- An eccentric sleeve, 62 mm in diameter, lies in an iron housing and is turned a quarter turn by hand. This part ends that turn and keeps the sleeve from sliding out.
- Datum: the sleeve's axis, horizontal. The housing's top deck is 54.5 mm above it.
- The sleeve has a notch open to the top. At the end of the turn, a flat face of the notch stands upright in the plane of the axis. The part must touch it from a centre 4 mm to one side.
- The notch's end wall lies 4.1 mm from the same centre, measured along the sleeve.
- The notch's core reaches up to 22 mm from the axis as the sleeve turns, and must stay clear.
- Force on the face: about 500 N, from a firm hand on the sleeve's collar.
- It must come out from above for service, and stand no more than 5 mm above the deck.
- 120 a year; coolant and chips.

Both contact faces lie about 4 mm from the same centre, so a round pin of 8 mm diameter serves both. It touches the upright face and leaves 0.1 mm at the end wall. Being round, it works whichever way it is screwed in.

The pin ends 26 mm above the sleeve's axis. That is 5 mm inside the sleeve's surface and 4 mm clear of the notch's core. Above the pin the shank widens to an M12 thread, which brings the support close to the load. With 500 N acting 4 mm below the thread, bending is about 40 MPa, easy for C45.

A 27 mm head, 4 mm thick, sits in a shallow spot face and stands 2 mm above the deck. It sets the depth and covers the hole against chips. Two 5 mm holes take a pin spanner, so the low head needs no hexagon. The part is turned from bar in one piece and blackened.

The part in build123d (millimetres):

```python
"""Sleeve stop, pin down. z = 0 is the head's seat in the spot face, 52.5 mm above the sleeve's axis; DECK, WORM_Z, SLEEVE_Z and SPOT_Z are heights over the machine's foot."""

from math import cos, radians, sin
from typing import NamedTuple
from build123d import *

DOWN = (0, 0, -1)
STANDING = (Align.CENTER, Align.CENTER, Align.MIN)
PITCH = {3: 0.5, 5: 0.8, 6: 1, 8: 1.25, 10: 1.5, 12: 1.75, 16: 2, 20: 2.5}  # ISO 261, coarse


class Holes(NamedTuple):
    """Like holes: mouths, direction, size and depth; fit is drill, ream or tap; sink is a counterbore, cone a countersink."""
    name: str
    places: list
    along: tuple
    d: float
    depth: float
    fit: str = "drill"
    through: bool = False
    sink: tuple = ()
    cone: float = 0
    fine: float = 0
    pitch = property(lambda h: h.fine or PITCH.get(h.d, 0))


def polar(r, angle, *z):
    return (r * cos(radians(angle)), r * sin(radians(angle)), *z)


def circle_of(r, count, z, start=0):
    return [polar(r, start + 360 * k / count, z) for k in range(count)]


def stepped(z, *steps, edge=0.5):
    """A turned outside as (r, z), from z through steps of (diameter, end); corners that face an end are chamfered."""
    points = []
    for k, (d, end) in enumerate(steps):
        r = d / 2
        points += [(r - edge, z), (r, z + edge)] if all(d > s[0] for s in steps[:k]) else [(r, z)]
        points += [(r, end - edge), (r - edge, end)] if all(d > s[0] for s in steps[k + 1:]) else [(r, end)]
        z = end
    return points


DECK = 203
WORM_Z = 145
THROW = 3.5
SLEEVE_Z = WORM_Z + THROW
STOP_PIN_D = 8
STOP_HEAD = (27, 4)
SPOT_Z = DECK - 2
SLEEVE_STOP = stepped(SLEEVE_Z + 26 - SPOT_Z, (STOP_PIN_D, -20), (12, -3), (9.4, 0), STOP_HEAD)
STOP_HOLES = Holes("Pin spanner", circle_of(7, 2, STOP_HEAD[1], 100), DOWN, 5, 2)


def turn(outside, bore=None):
    """Revolves an outside and its bore about z."""
    inner = bore or [(0, outside[0][1]), (0, outside[-1][1])]
    with BuildSketch(Plane.XZ, mode=Mode.PRIVATE) as section:
        Polygon(*outside, *inner[::-1], align=None)
    revolve(section.sketch, Axis.Z)


def turned(outside, bore=None, *holes):
    with BuildPart() as piece:
        turn(outside, bore)
        drill(*holes)
    return piece.part


def drill(*groups):
    for h in groups:
        with Locations(*[Plane(p, z_dir=h.along) for p in h.places]):
            Cylinder(h.d / 2, h.depth, align=STANDING, mode=Mode.SUBTRACT)
            if h.fit == "tap" and not h.through:
                Cylinder((h.d - h.pitch) / 2, h.depth + 3 * h.pitch, align=STANDING, mode=Mode.SUBTRACT)
            if h.sink:
                Cylinder(h.sink[0] / 2, h.sink[1], align=STANDING, mode=Mode.SUBTRACT)
            if h.cone:
                Cone(h.cone / 2, 0, h.cone / 2, align=STANDING, mode=Mode.SUBTRACT)


result = turned(SLEEVE_STOP, None, STOP_HOLES)
```
